- Cross bar high in a forklift's fixed mast. The fixed ends of the two lifting chains are anchored in it.
- Datum: x forwards from the line through both anchors, y from the mast's centre.
- Anchors: M16 rods, upright, at x = 0, y = ±174, with 24 mm nuts above and below. Each pulls upwards with 5.6 kN at full load.
- The bar ends at two welded mast cheeks with inner faces at y = ±330. Their rear edges slope past x = -46.
- Hydraulic plungers, 35 mm in diameter, slide up and down at x = 16, y = ±268. Keep at least 10 mm away.
- A cable clip's lug, 8 mm thick, is welded on top at x = -31 to -23, y = 76 to 140.
- About ten full lifts an hour, indoors.
- One per truck, 200 trucks a year.

The anchors stand ahead of any straight bar that passes behind both plungers. So the bar runs straight at the back and reaches forwards only at the chains.

It is flame cut from 35 mm S355 plate and welded between the cheeks. As a beam resting on the cheeks it sees 5.6 kN x 156 mm = 0.87 kN m between the chains. The section there is 43 x 35 mm, which gives 100 MPa, well below yield.

Outside the chains the bar narrows to 38 mm. Its front edge is then at x = -17, which leaves 15 mm to the plungers. Each lug is 52 mm wide and reaches 22 mm past its anchor, so the nut bears fully. The holes are 17.5 mm, which lets the rods line up with the chains.

The bar's back stands about 9 mm behind the cheeks' edges and gives the weld a ledge.

The model, in build123d:

```python
"""Anchor bar. The line through both anchors, x = 0 in the brief, is at x = 310 here; z = 0 is the bar's underside."""

from build123d import *

SIDES = (-1, 1)  # right, left
CUT = Mode.SUBTRACT
FAR = 3000
EAST = (1, 0, 0)
NORTH = (0, 1, 0)
UP = (0, 0, 1)
CLEAR = {3: 3.4, 4: 4.5, 5: 5.5, 6: 6.6, 8: 9, 10: 11, 12: 13.5, 16: 17.5}


def mirrored(half, about=1):
    """An outline from one half: about=1 mirrors the second coordinate, 0 the first."""
    return half + [tuple(-v if k == about else v for k, v in enumerate(c)) for c in reversed(half)]


OUTER_Y = 330
ANCHOR_BAR_Z = (2120, 2155)
SHEAVE = (372, 2377)
CHAIN_R = 62
CHAIN_Y = 174
CHAIN_X = (SHEAVE[0] - CHAIN_R, SHEAVE[0] + CHAIN_R)


def plane_of(axis, at=0):
    """Sketch planes: "x" shows (y, z), "y" shows (x, z), "z" shows (x, y)."""
    return {"x": Plane.YZ.offset(at), "y": Plane.XZ.offset(-at), "z": Plane.XY.offset(at)}[axis]


WAYS = {"x": EAST, "y": NORTH, "z": UP}


def outline(plane, corners, inset=0):
    """A sketch through corners (u, v), or (u, v, radius) where rounded."""
    with BuildSketch(plane) as sketch:
        with BuildLine():
            Polyline(*[c[:2] for c in corners], close=True)
        make_face()
        for c in corners:
            if len(c) > 2:
                fillet(sketch.vertices().sort_by_distance((c[0], c[1], 0))[0], c[2])
        if inset:
            offset(amount=-inset, kind=Kind.INTERSECTION)
    return sketch.sketch


def prism(axis, corners, start, end, mode=Mode.ADD):
    extrude(outline(plane_of(axis, start), corners), end - start, dir=WAYS[axis], mode=mode)


def rods(axis, spots, d, start, end, mode=Mode.ADD):
    with BuildSketch(plane_of(axis, start)) as sketch:
        with Locations(*spots):
            Circle(d / 2)
    extrude(sketch.sketch, end - start, dir=WAYS[axis], mode=mode)


def holes(axis, spots, d, start=-FAR, end=FAR):
    rods(axis, spots, d, start, end, CUT)


with BuildPart() as p:
    lug, outer, inner = CHAIN_X[0] + 22, -CHAIN_Y - 34, 18 - CHAIN_Y
    prism("z", mirrored([(255, -OUTER_Y), (293, -OUTER_Y), (293, outer, 6), (lug, outer, 12), (lug, inner, 12), (298, inner, 4)]), 0, ANCHOR_BAR_Z[1] - ANCHOR_BAR_Z[0])
    holes("z", [(CHAIN_X[0], s * CHAIN_Y) for s in SIDES], CLEAR[16])

result = p.part
```
